This tube joins a binocular's eyepiece to its barrel and guides all that the user turns there. Measured backwards from the barrel's rear face, the barrel's thread (37x0.75) runs from -7.5 to 0 mm, with prisms ending at -13.9. Inside moves a lens cell, 27.95 mm across with a 1 mm sealing cord at about 3 mm and a 30 mm four-start thread of 8 mm lead in front; it travels 1.33 mm each way for 60 degrees of turn. Outside, a ring of 33 mm bore (2.45 to 9.45 mm) drives the cell by a 2 mm radial pin at 7 mm and may be forced with 1 N m; an eyecup of 33.2 mm bore slides on four M1.6 screws at 20 mm, braked by a 31.5x1 O-ring, and its crown comes down to 24.7 mm. Rain reaches the outside, nitrogen must stay inside; 40,000 a year.

The order along the tube decides whether it seals: thread first, then a smooth 28 mm land for the cell's cord, then the pin's slot. The cord moves between about 1 and 5 mm, and the slot begins at 6, so it never crosses an edge.

I turn it from 6061 and anodise it black, with nose, flange and all bores in one chucking, because the lens cell must be concentric with the barrel's thread. A relief behind the inner thread gives the tool its run-out.

The slot is one straight cut, 2.1 mm wide. Its floor lies 6.1 mm from the axis, where the pin meets it after 60 degrees each way. At 1 N m the pin presses the inner edge with 1,000/14 = 71 N, which may mark it.

A 39.6 mm flange seats on the barrel, with two flats 38 mm apart for the spanner. Metal on metal does not hold nitrogen, so the tube's thread is coated all round with sealant, its first turn left bare, before it is screwed in; the surplus is then wiped back towards the flange and not in towards the prisms. Behind the flange the tube is 32.95 mm across and 2.5 mm thick, enough for the tapped holes and the O-ring's groove.

CAD program (CadQuery, mm):

```python
"""Eyepiece housing.

z runs backwards from the nose's front end; the barrel's rear face lies at z = 11.
Names with X_ are stations along the binocular, where that face is at 150.
"""

from math import ceil, cos, radians, sin, tan
import cadquery as cq


def slope(angle):
    return tan(radians(angle))


EDGE = 0.3
PLAY = 0.05
SEAL_GROOVE = 1.3  # for 1 mm cord
NOSE_THREAD = (37, 0.75)
HELIX_PITCH, HELIX_ANGLE, BACKLASH = 2, 30, 0.08  # trapezoidal threads, each as (crest, pitch line, root) diameters
PIN_D = 2
X_HOUSING, HOUSING_D, EYE_CELL_D = 139, 33, 28
DIOPTRE_LEAD, DIOPTRE_TURN = 8, 60  # 1.33 mm or 3.2 dioptres each way
HOUSING_HELIX = (28.6, 29.3, 30.2)
HOUSING_OUT = [(35.5, 4), (NOSE_THREAD[0], 7, 0.5), (39.6, 2.4), (HOUSING_D - PLAY, 22.1)]
HOUSING_BORE, HOUSING_RELIEF = [(HOUSING_HELIX[0], 11.2), (EYE_CELL_D, 24.3)], (30.6, 7, 3.5)
HOUSING_GROOVES, HOUSING_FLATS = [(35.9, 9, 2), (31.6, 33, SEAL_GROOVE)], 38  # spanner flats on the flange
X_DIOPTRE_PIN = 157
PIN_SLOT = PIN_D + 0.1
SLOT_FLOOR = EYE_CELL_D / 2 * cos(radians(DIOPTRE_TURN)) - PIN_D / 2 * sin(radians(DIOPTRE_TURN))
X_CUP_SCREW = 170
CUP_SCREW = (1.6, 0.35)
CUP_SCREW_ANGLES = (30, 120, 210, 300)


def length(steps):
    return sum(step[1] for step in steps)


def outline(steps, inside=False):
    """The (diameter, z) corners of a row of steps, each outside corner chamfered."""
    points, z, way = [], 0, -1 if inside else 1
    for k, (d, long, *own) in enumerate(steps):
        edge = own[0] if own else EDGE
        front, rear = (min(edge, max(0, way * (d - steps[n][0]) / 2)) if 0 <= n < len(steps) else edge for n in (k - 1, k + 1))
        points += [(d - 2 * way * front, z), (d, z + front), (d, z + long - rear), (d - 2 * way * rear, z + long)]
        z += long
    return list(dict.fromkeys((round(d, 4), round(z, 4)) for d, z in points))


def turn(out, bore, grooves=()):
    """A stepped round body along z with its bore and grooves."""
    points = [(d / 2, z) for d, z in outline(out) + outline(bore, True)[::-1]]
    body = cq.Workplane("XZ").polyline(points).close().revolve(360, (0, 0, 0), (0, 1, 0))
    for d, z, wide in grooves:
        body = body.cut(cq.Workplane("XY", origin=(0, 0, z)).circle(d).circle(d / 2).extrude(wide))
    return body


def helix_tip(helix):
    """Width of a trapezoidal thread's groove at its root."""
    return HELIX_PITCH / 2 + BACKLASH / 2 - abs(helix[2] - helix[1]) * slope(HELIX_ANGLE / 2)


def helix_phase(helix, station):
    """Where a groove crosses +x in a piece that starts at this station, so that screw and nut mesh."""
    return ((helix[2] > helix[0]) * HELIX_PITCH / 2 - station) % HELIX_PITCH


def cut_helix(body, helix, lead, station, z0, z1):
    """Cuts every start of a right-handed trapezoidal thread from z0 to z1."""
    root, tip = helix[2] / 2, helix_tip(helix) / 2
    mouth = helix[0] / 2 + (0.1 if helix[0] > helix[2] else -0.1)
    wide = tip + abs(mouth - root) * slope(HELIX_ANGLE / 2)
    path = cq.Workplane(obj=cq.Wire.makeHelix(lead, lead, root))
    groove = (
        cq.Workplane("XZ")
        .polyline([(root, -tip), (mouth, -wide), (mouth, wide), (root, tip)])
        .close()
        .sweep(path, isFrenet=True)
    )
    zone = cq.Workplane("XY", origin=(0, 0, z0)).circle(root + 2).extrude(z1 - z0)
    phase = helix_phase(helix, station)
    for k in range(ceil((z0 - lead - phase) / HELIX_PITCH), ceil((z1 - phase) / HELIX_PITCH)):
        body = body.cut(groove.translate((0, 0, phase + k * HELIX_PITCH)).intersect(zone))
    return body


part = turn(HOUSING_OUT, HOUSING_BORE, HOUSING_GROOVES)

relief_d, relief_z, relief_long = HOUSING_RELIEF
part = part.cut(cq.Workplane("XY", origin=(0, 0, relief_z)).circle(relief_d / 2).extrude(relief_long))
part = cut_helix(part, HOUSING_HELIX, DIOPTRE_LEAD, X_HOUSING, -1, relief_z + 1)

part = part.cut(
    cq.Workplane("XY", origin=(SLOT_FLOOR, 0, X_DIOPTRE_PIN - X_HOUSING))
    .box(HOUSING_D, 2 * HOUSING_D, PIN_SLOT, centered=(False, True, True))
)

part = part.cut(
    cq.Workplane("XY", origin=(0, 0, length(HOUSING_OUT[:2])))
    .pushPoints([(-HOUSING_FLATS, 0), (HOUSING_FLATS, 0)])
    .rect(HOUSING_FLATS, HOUSING_FLATS)
    .extrude(HOUSING_OUT[2][1])
)

cup_screw = (
    cq.Workplane("YZ", origin=(EYE_CELL_D / 2 - 1, 0, X_CUP_SCREW - X_HOUSING))
    .circle(CUP_SCREW[0] / 2)
    .extrude(5)
)
for angle in CUP_SCREW_ANGLES:
    part = part.cut(cup_screw.rotate((0, 0, 0), (0, 0, 1), angle))

result = part
```
